Please design the leg for a router table's welded steel frame. Heights are from the floor. It stands between a 20 mm foot plate, whose top is at 100, and the underside of a side beam at 655. The beam is 100 wide, and the leg should be flush with it on both sides. Legs stand 1690 apart along the bed. Ties 100 high and 50 wide butt against them at heights 225 and 585, flush with the outer face. Another meets the inner face at 225.

A levelling foot's M20 stem comes up through the plate's middle and may reach 25 above it.

Worst load is 5 kN down, plus 900 N along the bed at the top when the gantry brakes at peak force. Sway matters more than strength: keep it under 0.1 mm, without counting on the ties. Dry, dusty workshop. We need 360 a year.

The height between plate and beam is 655 - 100 = 555 mm, and the stem needs a hollow foot. That points to rectangular tube, sawn square at both ends and welded, with no other work on it.

I take 120 x 100 x 5 in S235. The 100 side matches the beam, and the 120 side lies along the bed, where the braking force acts. There I = (100 x 120³ - 90 x 110³) / 12 = 4.4 x 10⁶ mm⁴. As a plain cantilever the leg sways 900 x 555³ / (3 x 210,000 x 4.4 x 10⁶) = 0.055 mm, and the ties will reduce that. A 60 x 60 x 4 tube would carry the weight too, but would sway about 0.5 mm.

Bending stress is about 7 MPa, so plain mild steel is enough. The flat sides give the ties a face to weld to, all but the rounded outer corner, which the weld fills, and the leg is painted with the frame.

The model, in OpenSCAD:

```openscad
// Leg. Its origin is the middle of its lower end, 100 above the floor; x runs along the bed, z up.

$fn = 96;

frame_top = 805;
tube_corner = 1.5;  // outside radius, in walls
side_beam = [100, 150, 6];
leg = [120, 100, 5];
leg_lift = 80;
leg_plate_t = 20;
leg_l = frame_top - side_beam[1] - leg_lift - leg_plate_t;

module rounded_rectangle(w, h, r) {
    offset(r = r)
        square([w - 2 * r, h - 2 * r], center = true);
}

module tube_section(w, h, wall) {
    difference() {
        rounded_rectangle(w, h, tube_corner * wall);
        rounded_rectangle(w - 2 * wall, h - 2 * wall, (tube_corner - 1) * wall);
    }
}

linear_extrude(height = leg_l)
    tube_section(leg[0], leg[1], leg[2]);
```
